A profile rail has to be fixed along a welded beam of square tube, 76.2 mm wide with a 4 mm wall. The wall is too thin to hold the screws and not flat enough for the rail. Design what goes between.

- Rail: 28 mm wide, 2,000 mm long, for M8 x 25 screws every 80 mm, the first 40 mm from the end. 14 mm of each screw lies in the rail.
- A second rail runs parallel, 580 mm away. Both must lie in one plane after the frame is finished.
- Guide blocks load the rail with up to 3.2 kN each.
- The piece stays on the beam for good.
- Two per machine.

In the tube's 4 mm wall an M8 screw would find about three threads. A flat bar of S235, welded along the beam, gives it depth. The bar finishes at 12.7 mm thick, and each screw reaches 11 mm into it.

At 31.75 mm it is a little wider than the 28 mm rail, so the rail's whole base is carried. It is as long as the rail, 2,000 mm, with 25 tapped holes at 80 mm pitch from 40 mm.

The bar is sawn and welded on first. Its top is faced only when the frame is complete, in one set-up with its partner, and the holes are drilled and tapped then too. Welding therefore cannot spoil the common plane or the pitch.

CAD program (CadQuery, mm):

```python
"""Cross rail seat."""

import cadquery as cq

T13 = 12.7
PITCH = 80
SCREW = 8
SEAT_W = 31.75
SEAT_T = T13
END = PITCH // 2
BRIDGE_X = (-955, 1045)
CROSS_RAIL_L = BRIDGE_X[1] - BRIDGE_X[0]  # the rail runs from end to end of the beam

rail_holes = [(0, z) for z in range(END, CROSS_RAIL_L, PITCH)]

result = (
    cq.Workplane("XZ")
    .moveTo(0, CROSS_RAIL_L / 2)
    .rect(SEAT_W, CROSS_RAIL_L)
    .pushPoints(rail_holes)
    .circle(SCREW / 2)
    .extrude(SEAT_T)
)
```
